A display trolley has a frame of 25 mm slotted aluminium profile. At each front corner a side arm meets the cross bar, and this part ties the two together from below and carries a castor.

- Datum: the point where the centre lines of arm and bar cross. They enclose 65°.
- M5 slot nuts sit in the undersides at 20 and 90 mm along the arm and at 50 and 115 mm along the bar.
- The castor's M10 stem stands 52 mm along the bar and 34 mm square to it, inside the corner. Its collar is 24 mm across, and its wheel trails 25 mm behind the stem.
- The castor carries 65 N at rest; allow 200 N over door sills.
- Left and right corners are mirror images.
- Indoor floors and some yard use.
- 20 a year.

The corner needs a flat tie that also spreads a castor's load into two profiles, so I laser-cut it from 6061-T6 plate. A flat plate without countersinks can be turned over, and one shape then serves both corners.

The plate is 4 mm thick. The stem stands 21.5 mm from the bar's face, and the wheel can swing 25 mm further out. If the bar side alone held the castor, 200 N × 46.5 mm is 9.3 N m. On the 65 mm strip between the bar's screws, 173 mm³, that gives 54 MPa, far below yield.

The outer edges lie at most 11 mm from the profiles' centre lines, so they stay at least 1.5 mm inside the 25 mm faces. A straight edge closes the corner about 40 mm beyond the castor's centre, which gives its collar full support. Screw holes are 5.5 mm and the castor's is 10.5 mm, for easy alignment. The corners are rounded to 4 mm for hands and shins.

The part in build123d (millimetres):

```python
"""Front gusset, drawn for the right corner in the plan of the whole trolley.

The brief's datum lies at (CORNER_X, BAR_Y), about (861, 841); z = 0 is the underside.
"""

import math
from build123d import *

PITCH, HEIGHT = 27, 578  # of the aircraft that stands on the trolley: its nose-up attitude, the height of its own origin
ROTOR_X = 320
FRONT_BEAM = 557
REAR_BEAM = -600
RAIL_Z = -40
HANGER = (26, 10)
LEG_LENGTH = 134
FOOT_SOLE = 36
PROFILE = 25
FRAME_TOP = 155
ARM_ANGLE = 25
ARM_START = (12, -980)
GUSSET = 4
REAR_CASTOR_Y = ARM_START[1] + 60
AIR = Location((0, 0, HEIGHT), (PITCH, 0, 0))
FRAME_Z = FRAME_TOP - PROFILE / 2
SOLE_Z = RAIL_Z - HANGER[1] - LEG_LENGTH - FOOT_SOLE
FRONT_FOOT, REAR_FOOT = (AIR * Pos(ROTOR_X, y, SOLE_Z) for y in (FRONT_BEAM, REAR_BEAM))
ARM = Pos(*ARM_START, FRAME_Z) * Rot(0, 0, -ARM_ANGLE)  # y along the right arm
STRUT_RUN = (FRONT_FOOT.position.Z - FRAME_TOP) / math.cos(math.radians(PITCH))  # from the sole to the top of the bar
BAR_Y = (FRONT_FOOT * Pos(0, 0, -STRUT_RUN)).position.Y
CORNER_ALONG = (BAR_Y - ARM_START[1]) / math.cos(math.radians(ARM_ANGLE))  # where the bar's centre line meets the arm's
CORNER_X = (ARM * Pos(0, CORNER_ALONG, 0)).position.X
FRONT_GUSSET_NUTS = [CORNER_ALONG - 90, CORNER_ALONG - 20]
BAR_GUSSET_NUTS = [CORNER_X - 115, CORNER_X - 50]
CASTORS = [(0, REAR_CASTOR_Y), (CORNER_X - 52, BAR_Y - 34), (52 - CORNER_X, BAR_Y - 34)]


def on_arm(along, across=0):
    """A point of the right arm in the plan."""
    at = (ARM * Pos(across, along, 0)).position
    return at.X, at.Y


def gusset(outline, screws, castor):
    with BuildPart() as part:
        with BuildSketch() as plan:
            Polygon(*outline, align=None)
            fillet(plan.vertices(), 4)
            with Locations(screws):
                Circle(2.75, mode=Mode.SUBTRACT)
            with Locations(castor):
                Circle(5.25, mode=Mode.SUBTRACT)
        extrude(amount=GUSSET)
    return part.part


screws = [on_arm(along) for along in FRONT_GUSSET_NUTS] + [(x, BAR_Y) for x in BAR_GUSSET_NUTS]
end = BAR_GUSSET_NUTS[0] - 14
outline = [on_arm(CORNER_ALONG - 104, -11), on_arm(CORNER_ALONG - 104, 11), on_arm(CORNER_ALONG + 16, 11), (end, BAR_Y + 11), (end, BAR_Y - 11)]

result = gusset(outline, screws, CASTORS[1])
```
